A thin ring closes the magnetic circuit behind the magnets of a small outrunner motor and holds them against centrifugal force. 20,000 are needed yearly.

Measured from the mounting face, on the shaft axis:
- Bell spigot above: aluminium, 25.96 mm in diameter to h7, heights 19.0 to 20.2, under a shoulder at 20.2 that is 27.9 mm across.
- Fourteen magnets inside, 0.6 g each, 25.84 mm over their backs, heights 6.7 to 18.7, bonded.
- Fixed base below: 27.6 mm across, top face at 4.5. It must never rub.
- Speed up to 10,200 rpm.
- It is exposed to outdoor air and fingers, and must stay tight on the spigot in the cold.

The ring has to conduct magnetic flux, so it is steel. Free-cutting 11SMnPb30 suits quick turning from tube: bore, outside and edges are cut in one chucking, so they share an axis. Paint keeps rust off the outside. The bore stays unpainted for its fit and the adhesive, so the steel left bare between and below the magnets gets a thin coat of lacquer once they are bonded.

The bore is 25.9 mm throughout. It is at most 0.06 mm tight on the spigot and leaves 0.03 mm behind the magnets for adhesive. The grip is only about 1 mm long, so the bore is held to H7 and retaining compound backs it. With the spigot at h7, the fit is never less than 0.018 mm tight at 20 °C. Aluminium shrinks more than steel, which takes off about 0.012 mm by −20 °C and leaves at least 0.005 mm.

The outside is 27.9 mm, flush with the bell, which leaves a 1 mm wall. At 10,200 rpm the magnets put about 18 N of hoop tension on a 15 mm² section, little more than 1 MPa.

The ring runs from height 5 to 20.2. It covers the full length of the magnets and stops 0.5 mm above the fixed base. Edges of 0.2 mm at the top help it onto the spigot. The lower edges are broken by 0.2 mm too, since fingers can reach the outer one and a square corner there would be sharp.

The model, in FreeCAD:

```python
"""Flux ring."""

import FreeCAD as App
import Part
from FreeCAD import Vector

BELL_D, RING_BORE, RING_Z, RING_TOP = 27.9, 25.9, 5, 20.2


def turned(points):
    """A solid of revolution about z from its half section (r, z)."""
    corners = [Vector(x, 0, z) for x, z in points]
    face = Part.Face(Part.makePolygon(corners + corners[:1]))
    return face.revolve(Vector(0, 0, 0), Vector(0, 0, 1), 360)


r, bore, edge = BELL_D / 2, RING_BORE / 2, 0.2
ring = turned([(bore + edge, RING_Z), (r - edge, RING_Z), (r, RING_Z + edge), (r, RING_TOP - edge), (r - edge, RING_TOP), (bore + edge, RING_TOP), (bore, RING_TOP - edge), (bore, RING_Z + edge)])

result = ring
Part.show(result)
```
